On the rear panel of a small gripper, each axis has a setting switch and two lights that need a surface for their markings. The panel has a recessed field for this, 14.6 wide, 29 high and 0.2 deep with 3 mm corners. Measured from the middle of the field's lower edge, seen from outside, the switch opening is 5 mm across at (0.6, 12.1) under a 7 mm cap, the 2.4 mm lights are at (−2.0, 5.5) and (3.0, 5.5), and a plug's nut, 11.5 over its corners, is tightened at (0, 22). Hands and cables brush over it in a dry hall, and 800 go out a year.

A stuck-on film suits a field only 0.2 mm deep. I take 0.15 PET with 0.05 of adhesive, together just that depth, so it lies flush and passing cables find no edge to lift. Laser cutting needs no die, which fits 800 a year.

The nut's corners come down to 16.2 mm above the field's lower edge. I make the film 15.4 high and set it 0.1 above that edge, so it ends at 15.5 and a turning nut can't catch it. It is 14.4 wide with 2.9 mm corners, which leaves 0.1 at each side for placing it by hand.

The holes are 0.2 larger than what they surround: 5.2 for the switch and 2.6 for each light. The switch's 7 mm cap covers the edge of its hole.

CAD program (CadQuery, mm):

```python
"""Label, with its adhesive.

The origin is the middle of the film's back, 7.8 above the middle of the field's lower edge; x points right and y up, seen from outside, and z outward.
DOWN values run from the gripper's top, 35.5 above the field's lower edge; SIDE values run to the left from a line 1.2 right of the field's middle.
"""

import cadquery as cq

FIELD_W, FIELD_H, FIELD_R, FIELD_DOWN, FIELD_DEEP = 14.6, 29, 3, 21, 0.2
LABEL_H, LABEL_GAP = 15.4, 0.1  # a film in the lower half of each field
PLUG_SIDE = 1.2
SWITCH_SIDE = 0.6
SWITCH_DOWN = 23.4
SWITCH_HOLE = 5
LIGHT_SIDES = (3.2, -1.8)
LIGHT_DOWN = 30
LIGHT_D = 2.4
LABEL_DOWN = FIELD_DOWN + (FIELD_H - LABEL_H) / 2 - LABEL_GAP

label = (
    cq.Workplane("XY")
    .rect(FIELD_W - 2 * LABEL_GAP, LABEL_H)
    .extrude(FIELD_DEEP)
    .edges("|Z")
    .fillet(FIELD_R - LABEL_GAP)
)
for sides, down, d in (([SWITCH_SIDE], SWITCH_DOWN, SWITCH_HOLE), (LIGHT_SIDES, LIGHT_DOWN, LIGHT_D)):
    label = (
        label.faces(">Z")
        .workplane(origin=(0, 0, 0))
        .pushPoints([(PLUG_SIDE - side, LABEL_DOWN - down) for side in sides])
        .hole(d + 2 * LABEL_GAP)
    )

result = label
```
